Three plastic wheels in a pool robot, two belt pulleys and a pump impeller, need a metal centre that the plastic is moulded round. One design has to serve all three.

Each shaft ends in a stub of 9.96 mm with two flats 7.9 mm apart. Measured from the shaft's shoulder, which is 11.4 mm across, the stub is 15.7 mm long. Its first 1.1 mm are relieved to 9.5 mm across, and its end has a 1 mm chamfer. An M5 screw in its end, with a disc or washer under the head, must pull the centre hard against that shoulder. The plastic round it has an outside of 28 mm on the pulleys and 30 mm on the impeller, and must stay at least 2.5 mm thick.

The pulleys reverse often, at up to 6 N m. The impeller runs one way at 2,800 rpm and 1.4 N m at most. Pool water reaches everything. That makes 3,000 a year.

At 6 N m the edges of the shaft's flats press with about 72 MPa. Plastic would creep under that and work loose with each reversal, so the centre is 316 steel.

It is 16 mm long, 0.3 more than the stub. The screw's disc therefore bears on the hub and clamps it to the shoulder, steel on steel. The bore is 10 mm with flats 8 mm apart, broached after turning.

The outside is 22 mm, which leaves 3 mm of plastic on the pulleys and 4 on the impeller. It is knurled to carry the torque: 6 N m at a radius of 11 mm is 545 N, or 0.6 MPa on the knurled surface. A smooth centre would have only the plastic's shrinkage to hold that force, and could turn. The knurl is straight, with 69 teeth at a pitch of 1 mm, 0.4 mm deep and 22 mm over its crests. A groove 3 mm wide and 1.5 deep round the middle keeps the plastic from sliding off endwise. The piece is the same from both ends, so it can go into either mould any way round.

The part in CadQuery (millimetres):

```python
"""Drive hub. Knurled and grooved for the plastic round it. The end screw clamps it, steel on steel, against the shaft's shoulder."""

import cadquery as cq

STUB_D = 10
HUB_FLATS = 8
DRIVE_HUB_D, DRIVE_HUB_L, DRIVE_HUB_GROOVE = 22, 16, (19, 3)  # moulded into the drive pulleys and the impeller
KNURL_TEETH, KNURL_DEPTH = 69, 0.4  # straight, of 1 mm pitch; DRIVE_HUB_D is over its crests


def turned(profile):
    """The (r, z) profile revolved about Z."""
    return cq.Workplane("XZ").polyline(profile).close().revolve(360, (0, 0, 0), (0, 1, 0))


def drive_hub_blank():
    r, (groove, width) = DRIVE_HUB_D / 2, DRIVE_HUB_GROOVE
    low, high = (DRIVE_HUB_L - width) / 2, (DRIVE_HUB_L + width) / 2
    return turned([(0, 0), (r, 0), (r, low), (groove / 2, low), (groove / 2, high), (r, high), (r, DRIVE_HUB_L), (0, DRIVE_HUB_L)])


def hub_bore():
    flats = cq.Workplane("XY").box(HUB_FLATS, STUB_D + 1, DRIVE_HUB_L, centered=(True, True, False))
    return cq.Workplane("XY").circle(STUB_D / 2).extrude(DRIVE_HUB_L).intersect(flats)


# the knurl's grooves, of 90 degrees
knurl_groove = (
    cq.Workplane("XY")
    .polyline([(-KNURL_DEPTH, 0), (0.05, -KNURL_DEPTH - 0.05), (0.05, KNURL_DEPTH + 0.05)])
    .close()
    .extrude(DRIVE_HUB_L)
    .val()
)
knurl = (
    cq.Workplane("XY")
    .polarArray(DRIVE_HUB_D / 2, 0, 360, KNURL_TEETH)
    .eachpoint(lambda loc: knurl_groove.moved(loc))
)

result = drive_hub_blank().cut(knurl).cut(hub_bore())
```
